Chassis backbone of an indoor pallet mover, 200 a year: the upright wall between body and lifting forks. x from centreline, z from floor.

- Shell inside: x ±363, z 32 to 643.
- Welded on: side members 25 thick, x ±200, z 212–562; cylinder lugs x ±21.5, z 326–460, 20.7 kN down in all; drive shelf, tongue ±104 passing through at z 314–326; base plate z 32–52; caster shelves ±236–357, z 168–180; post brackets ±242–276 from z 525.
- Passing: steering head ±116 below z 314; links 69 wide at ±200, below z 222 and z 390–514.
- Leads and hose, 26 holes: (143, 570), (62, 364), (-84, 540).
- M12x1: (-122, 418/552).
- M4: (114/154, 500); top edge z 635, x ±56, ±168, ±280.
- M5: (122, 346/494), (-61/121, 578); ±318 at 78.5, 248.5, 418.5, 588.5.
- Screws passing: M6 ±348 at 100, 590; M8 (336, 230/430); M10 (-336/-275, 385).

Nearly everything in the truck hangs on this wall, so I make it one plate: 12 mm S355, laser cut, with the screw holes drilled and tapped in a jig. Twelve millimetres gives the M5 screws 9 mm of thread or more, and leaves 4 mm on each side of the M4 holes in the top edge.

The plate is 722 wide, 2 clear of the shell on each side. The middle opening is 240 wide, 4 clear of the steering head on each side, and narrows to 209 at the top, where the wall stands on the shelf's tongue. The tongue is 208 wide; an opening of 208 would leave it no play, and laser-cut edges could bind. So it has 0.5 on each side, and the weld closes the gap.

The link openings are 72 wide. The lower ones end at z 252 and the upper ones run from 360 to 544, about 30 beyond the links' sweep. The side members are welded to the wall above and below those upper windows. The link openings' corners have a radius of 6.

The top is at 635 between the guards and rises to 641 outside them. Exposed edges are broken by 0.25.

CAD program (CadQuery, mm):

```python
"""Rear wall, drawn flat: y here is the height above the floor, the brief's z; z here runs through the plate, from its fork side at 0 to its body side at 12."""

import cadquery as cq

SIDES = (-1, 1)
EDGE_BREAK = 0.25  # on the cut edges of large pieces that a hand meets; small ones are tumbled
CLEAR = {3: 3.4, 4: 4.5, 5: 5.5, 6: 6.6, 8: 9, 10: 11}  # clearance holes, ISO 273 medium
HALF_WIDTH = 365
SHELL_BOTTOM = 32
DECK_TOP = 645
SKIN = 2
SHELL_TAB = (30, 30, 6)
SHELL_TAB_Z = (100, 590)
WALL = 12
SHELF = 12
CHASSIS_PLAY = 2
PLATE_Z = 302
PLATE = 12
SHELF_TONGUE = 104
TONGUE_PLAY = 0.5  # on each side, so that laser-cut edges don't bind; the weld closes it
DRIVE_OPENING = 120
LINK_OPENING, LINK_OPENING_TOP, LINK_WINDOW_Z = 36, 252, (360, 544)
CABLE_HOLE = 26
FORK_LEAD_AT = (143, 570)
HOME_LEAD_AT = (62, 364)
LEAD_CLAMP_SCREWS = 40
LEAD_CLAMP_AT = ((134, 500), (60, 440))  # on the rear wall and on the fork frame; level with each other at half lift
SIDE_COVER = 3
SIDE_GAP = 4
SIDE_GUARD_SCREW = 14
GUARD_SCREW_PITCH = 170
CURTAIN_STRIP = (12, 3)
CURTAIN_SCREW_PITCH = 112
STROKE, LIFTED = 120, 35
FORK_X = 200
SENSOR_THREAD = 12
BACK_TOP = 585
BACK_HALF = 297
CAP = 15
CHEEK = 15
CHEEK_GAP = 96
BARREL_PORT = (-16, 34, 72)
BANJO = 24
HOSE_TOP = 540
SWITCH_Z = 425
FLAG = (30, 20, 6)
SWITCH_EARLY = 3
BATTERY_SCREWS = ((336, 230), (336, 430))
PACK_SCREWS = ((-336, 385), (-275, 385))
EAR = 12
TRACTION_DRIVE = ((122, 420), (88, 136, 42), True)
COMPUTER = ((30, 578), (170, 84, 48), False)
PLATE_TOP = PLATE_Z + PLATE
SHELF_TOP = PLATE_TOP + SHELF
CURTAIN_Z, SIDE_GUARD_X = BACK_TOP + CAP + LIFTED, BACK_HALF + SIDE_COVER + SIDE_GAP
HOSE_X = -BARREL_PORT[2] - BANJO / 2
SWITCH_X = CHEEK_GAP / 2 + CHEEK - FORK_X + FLAG[0] / 2


def ears(unit):
    """The two screw holes of a unit."""
    (x, y), (width, height, _), upright = unit
    return [(x, y + s * (height + EAR) / 2) if upright else (x + s * (width + EAR) / 2, y) for s in SIDES]


def both_sides(half):
    """A left half before the given right half."""
    return [(-x, y) for x, y in reversed(half)] + list(half)


def corner_edges(piece, corners):
    """The edges through the plate at these corners of the right half, and at their mirror images."""
    return piece.edges("|Z").filter(
        lambda e: any(abs(abs(e.Center().x) - x) < 0.01 and abs(e.Center().y - y) < 0.01 for x, y in corners)
    )


WALL_TABS = [(s * (HALF_WIDTH - SKIN - SHELL_TAB[0] / 2), z) for s in SIDES for z in SHELL_TAB_Z]
LIFT_SWITCHES = [(SWITCH_X, SWITCH_Z + lift + s * (FLAG[1] / 2 - SWITCH_EARLY)) for s, lift in zip(SIDES, (0, STROKE))]
WALL_WAYS = [FORK_LEAD_AT, HOME_LEAD_AT, (HOSE_X, HOSE_TOP)]
GUARD_SCREW_ROW = [(k - 1.5) * GUARD_SCREW_PITCH for k in range(4)]
SIDE_GUARD_Z = (SHELL_BOTTOM + CURTAIN_Z) / 2
SIDE_GUARD_HOLES = [(s * (SIDE_GUARD_X + SIDE_GUARD_SCREW), SIDE_GUARD_Z + z) for s in SIDES for z in GUARD_SCREW_ROW]
CURTAIN_SCREW_ROW = [(k - 2.5) * CURTAIN_SCREW_PITCH for k in range(6)]
LEAD_CLAMP_HOLES = [[(x + s * LEAD_CLAMP_SCREWS / 2, z) for s in SIDES] for x, z in LEAD_CLAMP_AT]


def make_rear_wall():
    half, top = HALF_WIDTH - SKIN - CHASSIS_PLAY, DECK_TOP - SKIN - CHASSIS_PLAY
    inner, outer = FORK_X - LINK_OPENING, FORK_X + LINK_OPENING
    tongue = SHELF_TONGUE + TONGUE_PLAY
    edge = [
        (tongue, SHELF_TOP), (tongue, PLATE_TOP), (DRIVE_OPENING, PLATE_TOP), (DRIVE_OPENING, SHELL_BOTTOM),
        (inner, SHELL_BOTTOM), (inner, LINK_OPENING_TOP), (outer, LINK_OPENING_TOP), (outer, SHELL_BOTTOM),
        (half, SHELL_BOTTOM), (half, top), (SIDE_GUARD_X, top), (SIDE_GUARD_X, CURTAIN_Z),
    ]
    opening_corners = [(DRIVE_OPENING, PLATE_TOP), (inner, LINK_OPENING_TOP), (outer, LINK_OPENING_TOP)]
    curtain_corner = (SIDE_GUARD_X, CURTAIN_Z)
    outer_corners = [p for p in edge if p not in (edge[0], curtain_corner, *opening_corners)]

    wall = cq.Workplane("XY").polyline(both_sides(edge)).close().extrude(WALL)
    wall = corner_edges(wall, opening_corners).fillet(6)
    wall = corner_edges(wall, [curtain_corner]).fillet(2)

    windows = (
        cq.Workplane("XY")
        .pushPoints([(s * FORK_X, sum(LINK_WINDOW_Z) / 2) for s in SIDES])
        .rect(2 * LINK_OPENING, LINK_WINDOW_Z[1] - LINK_WINDOW_Z[0])
        .extrude(WALL)
        .edges("|Z")
        .fillet(6)
    )
    wall = wall.cut(windows)

    # the cut edges and the plate's corners are broken; not the holes under a screw or grommet
    wall = wall.faces("|Z").edges().add(corner_edges(wall, outer_corners)).chamfer(EDGE_BREAK)

    wall = (
        wall.copyWorkplane(cq.Workplane("XY", origin=(0, 0, WALL)))
        .pushPoints(WALL_WAYS).hole(CABLE_HOLE)
        .pushPoints(LEAD_CLAMP_HOLES[0]).hole(4)
        .pushPoints(WALL_TABS).hole(CLEAR[6])
        .pushPoints(BATTERY_SCREWS).hole(CLEAR[8])
        .pushPoints(PACK_SCREWS).hole(CLEAR[10])
        .pushPoints(ears(TRACTION_DRIVE) + ears(COMPUTER) + SIDE_GUARD_HOLES).hole(5)
        .pushPoints(LIFT_SWITCHES).hole(SENSOR_THREAD)
    )
    return (
        wall.copyWorkplane(cq.Workplane("ZX", origin=(0, CURTAIN_Z, 0)))
        .pushPoints([(CURTAIN_STRIP[0] / 2, x) for x in CURTAIN_SCREW_ROW])
        .hole(4, 10)
    )


result = make_rear_wall()
```
